This bowl holds 2 kg of loose aluminium sleeves, 8 mm across and 6 mm long, and lifts them anticlockwise to an exit while its drive twists it 0.3° each way and raises it 0.18 mm, 60 times a second. It sits on a 1 mm shim, 122 mm wide, on a flat hub 136 mm wide with an M12 thread on the axis; from that axis and the shim's top, the sleeves leave toward the front along a line 174 mm to the left, ending 54 mm forward, where a fixed chute begins 2 mm further on, and the track there is 79 mm up. A guide insert between 166 and 181 mm left has its underside at 75 mm and is held to the outer wall by two M3 screws 36 mm apart, 9 and 45 mm forward and 94.5 mm up, and a rail needs two M3 threads 24 mm apart, 4.3 mm in from the wall and 16° before the exit begins, straight left of the axis; nothing may pass a 195 mm radius, and ten are needed a year.

The sleeves must climb gently, so the track makes three turns, rising 25 mm in each. Every turn lies 16 mm further out than the one below. The track is therefore open to the sky, a rejected sleeve falls back into the bowl, and the mould draws upward with 2° of draft outside and 1.8° inside. The floor leans 10° toward the wall to keep the sleeves on it.

Milling this from solid would take a 30 kg billet, so it is sand cast in A356 with 4.5 mm walls, which also keeps the shaken mass low. The seat, the bolt's boss and the pocket for the guide insert are milled, with 3.5 mm corner radii for the cutter. The floor is thicker under that pocket. Beside it, straight left of the axis, the pocket cuts into the wall of the turn before and would leave only 0.9 mm of it, so a casting that is a little out of place would let the cutter break through. That wall is therefore 3 mm thicker on its inner side there, from its track up; this leaves 3.9 mm of wall, and 12 mm of track for the 8 mm sleeves. The added face is flat and runs out into the round wall about 30 mm each way, so the sleeves meet it at only 11°. The pattern maker runs the track's 2.5 mm fillet along its foot.

The centre hole is 14.5 mm for an M12 bolt. That gives 1.25 mm of movement each way, to set the exit in line with the chute. The track is polished so that sleeves slide evenly.

The model, in CadQuery:

```python
"""Large bowl. The bolt's hole is wide enough to set the exit in line with the chute."""

from math import cos, degrees, pi, radians, sin, tan
import cadquery as cq

DRAFT = 2
CAST_STOCK = 2
R, STEP, PITCH, WALL = 180, 16, 25, 4.5
EXIT_Z, RIM_Z, RIM_PITCH = 79, 105, 17
SPOUT, PAD_R, CONE_R = 54, 62, 96
CANT = 10  # the track falls toward the wall, which keeps the sleeves on it
BOWL_HOLE = 14.5
BOWL_TURNS, BOWL_PAD, BOWL_FLOOR, BOWL_BOSS, BOWL_BOSS_R = 3, 2, 7, 14, 18
BOWL_FILLET, BOWL_EDGE = 2.5, 1.5
STRIP_Z = 15.5
STRIP_PITCH = 36
LEDGE_AT = 16
LEDGE_PITCH = 24
LEDGE_SCREW = 4.3
LANE_X = (-181, -166)
LANE_Z = (-4, 11)
LANE_R = 3.5
LANE_FLOOR = 4
LANE_GROWTH = 3  # of the wall beside the lane's pocket, which would else be 0.9 thick


def both(half):
    return -half, half


def rounded_rect(xs, ys, r):
    """A rectangle with rounded corners, about its own centre."""
    return cq.Sketch().rect(xs[1] - xs[0], ys[1] - ys[0]).vertices().fillet(r)


def floor_rise(inset):
    """The height of the track's floor, so far in from its wall."""
    return inset * tan(radians(CANT))


def riser(inside):
    """A wall between two turns: the height of its edge over its turn, and its lean."""
    run = PITCH * tan(radians(DRAFT))
    edge = floor_rise(STEP - run) if inside else 0
    return edge, run / (PITCH + edge)


def stair(turn, inside):
    """The bowl's inner or outer outline in a plane through its axis, at a fraction of the last turn: (radius, height, corner radius)."""
    wall, (edge, lean), corners = 0 if inside else WALL, riser(inside), []
    for back in range(BOWL_TURNS, -1, -1):
        r, z = R + STEP * (turn - back) + wall, EXIT_Z + PITCH * (turn - back) - wall
        top = z + PITCH + edge if back else RIM_Z + RIM_PITCH * turn + (10 if inside else 0)
        corners += [
            (r, z, BOWL_FILLET if inside else BOWL_FILLET + 1),
            (r + (top - z) * lean, top, 0 if not back else BOWL_EDGE if inside else BOWL_FILLET),
        ]
    core = BOWL_BOSS_R - (8 if inside else 4)
    return [(core, corners[0][1], 0), *corners, (core, corners[-1][1], 0)]


def rounded_outline(corners):
    """corners: x, y and radius."""
    points = [cq.Vector(x, y, 0) for x, y, _ in corners]
    face = cq.Face.makeFromWires(cq.Wire.makePolygon(points, close=True))
    for radius in sorted({c[2] for c in corners} - {0}):
        at = [p for p, c in zip(points, corners) if c[2] == radius]
        face = face.fillet2D(
            radius,
            [v for v in face.Vertices() if any((v.Center() - p).Length < 1e-5 for p in at)],
        )
    return face.outerWire()


def stair_wire(turn, inside):
    a = 2 * pi * turn
    plane = cq.Plane(origin=(0, 0, 0), xDir=(-cos(a), -sin(a), 0), normal=(-sin(a), cos(a), 0))
    return rounded_outline(stair(turn, inside)).moved(plane.location)


def half_turn(start, inside, sections=12):
    wires = [stair_wire(start + k / sections / 2, inside) for k in range(sections + 1)]
    return cq.Workplane(obj=cq.Solid.makeLoft(wires))


def spout_section():
    """The straight exit: outer wall, floor, and a low inner wall that runs into the turn before."""
    lean, under, low = tan(radians(DRAFT)), EXIT_Z - WALL, RIM_Z - RIM_PITCH - 1
    outer, inner = R + WALL, R - STEP + WALL + (PITCH + WALL) * lean
    root = (R - STEP + 3) * cos(SPOUT / R)
    floor = EXIT_Z + LANE_Z[0] + CAST_STOCK
    return [
        (root, under),
        (outer, under),
        (outer + (RIM_Z - under) * lean, RIM_Z),
        (R + (RIM_Z - EXIT_Z) * riser(True)[1], RIM_Z),
        (R, floor),
        (inner, floor),
        (inner - 1, low),
        (root, low),
    ]


def lane_backing():
    """Thickens the wall beside the lane's pocket on its inner side, with a flat that runs out into the round wall. Its foot is filleted on the pattern."""
    lean, track, reach = riser(True)[1], EXIT_Z - PITCH, 45
    rim = RIM_Z - RIM_PITCH - track - 0.2
    plane = cq.Plane(origin=(STEP + LANE_GROWTH - R, 0, track), xDir=(0, -1, 0), normal=(-1, 0, -lean))
    return (
        cq.Workplane(plane)
        # before the exit it stays just under the edge of the last turn's track
        .polyline([(-reach, -2), (reach, -2), (reach, rim), (0, rim), (0, PITCH + 2), (-reach, PITCH + 1)])
        .close()
        .extrude(2 * LANE_GROWTH)
        # ends inside the wall
        .intersect(cq.Workplane("XY").circle(R - STEP + WALL / 2).extrude(RIM_Z, both=True))
    )


def bowl_casting():
    """A stepped bowl: the track climbs three turns, each one step further out."""
    reach = 2 * R
    floor = (
        cq.Workplane("XZ")
        .polyline([
            (0, -reach), (reach, -reach), (reach, BOWL_FLOOR), (CONE_R, BOWL_FLOOR),
            (BOWL_BOSS_R, BOWL_BOSS - 2), (BOWL_BOSS_R - 1, BOWL_BOSS), (0, BOWL_BOSS),
        ])
        .close()
        .revolve(360, (0, 0, 0), (0, 1, 0))
    )
    starts = (-1, -0.5)
    rooms = [half_turn(start, True).cut(floor) for start in starts]

    bowl = (
        cq.Workplane(cq.Plane(origin=(0, 0, 0), xDir=(-1, 0, 0), normal=(0, 1, 0)))
        .polyline(spout_section())
        .close()
        .extrude(-SPOUT)
    )
    # a thicker floor under the lane
    xs, ys = (LANE_X[0] - LANE_FLOOR + 1, LANE_X[1] + LANE_FLOOR + 2), (-SPOUT, 2 * LANE_FLOOR)
    z0, z1 = EXIT_Z - WALL + 1, EXIT_Z + LANE_Z[0] - LANE_FLOOR
    lane_floor = (
        cq.Workplane(cq.Plane(origin=(sum(xs) / 2, sum(ys) / 2, z0), xDir=(1, 0, 0), normal=(0, 0, -1)))
        .placeSketch(rounded_rect(xs, ys, 2))
        .extrude(z0 - z1, taper=DRAFT)
    )
    bowl = bowl.union(lane_floor).cut(rooms[1]).cut(rooms[0])
    for start, room in zip(starts, rooms):
        bowl = bowl.union(half_turn(start, False).cut(room))
    bowl = bowl.union(lane_backing())

    below = cq.Workplane("XY", origin=(0, 0, BOWL_PAD)).rect(2 * reach, 2 * reach).extrude(-reach)
    boss = cq.Workplane("XY", origin=(0, 0, BOWL_PAD)).circle(BOWL_BOSS_R - 2).extrude(BOWL_BOSS - BOWL_PAD)
    pad = cq.Workplane(obj=cq.Solid.makeCone(PAD_R - 1, PAD_R, BOWL_PAD))
    return bowl.cut(below).union(pad).union(boss)


def turned(axis, angle):
    return cq.Location(cq.Vector(0, 0, 0), cq.Vector(*axis), angle)


def on_track(inset, before):
    """A place on the track's floor, so many degrees before the exit: x up the cant, z out of the floor."""
    r = R - STEP * before / 360 - inset
    return (
        turned((0, 0, 1), -before)
        * cq.Location(cq.Vector(-r, 0, EXIT_Z - PITCH * before / 360 + floor_rise(inset)))
        * turned((1, 0, 0), -degrees(PITCH / (2 * pi * r)))
        * turned((0, 1, 0), -CANT)
    )


LEDGE = on_track(LEDGE_SCREW, LEDGE_AT)  # the floor under the rail
LEDGE_SCREWS = [(0, y, 0) for y in both(LEDGE_PITCH / 2)]
STRIP_PLACE = (LANE_X[0], -SPOUT / 2, EXIT_Z + STRIP_Z)
STRIP_SCREWS = [(x, 0) for x in both(STRIP_PITCH / 2)]
LANE_Y = (-SPOUT - 2 * LANE_R, LANE_R)

bolt_hole = cq.Workplane("XY").circle(BOWL_HOLE / 2).extrude(BOWL_BOSS)

# a milled pocket, with the cutter's radius in its corners
lane_seat = (
    cq.Workplane("XY", origin=(sum(LANE_X) / 2, sum(LANE_Y) / 2, EXIT_Z + LANE_Z[0]))
    .placeSketch(rounded_rect(LANE_X, LANE_Y, LANE_R))
    .extrude(RIM_Z + 1 - EXIT_Z - LANE_Z[0])
)

bowl = bowl_casting().cut(bolt_hole).cut(lane_seat)

for p in LEDGE_SCREWS:
    x, y, z = (LEDGE * cq.Location(cq.Vector(*p))).toTuple()[0]
    bowl = bowl.cut(cq.Workplane("XY", origin=(x, y, z + 1)).circle(3 / 2).extrude(-(WALL + 4)))

strip_holes = (
    cq.Workplane("YZ", origin=STRIP_PLACE)
    .pushPoints(STRIP_SCREWS)
    .circle(3 / 2)
    .extrude(-(WALL + 2))
)
bowl = bowl.cut(strip_holes)

result = bowl
```
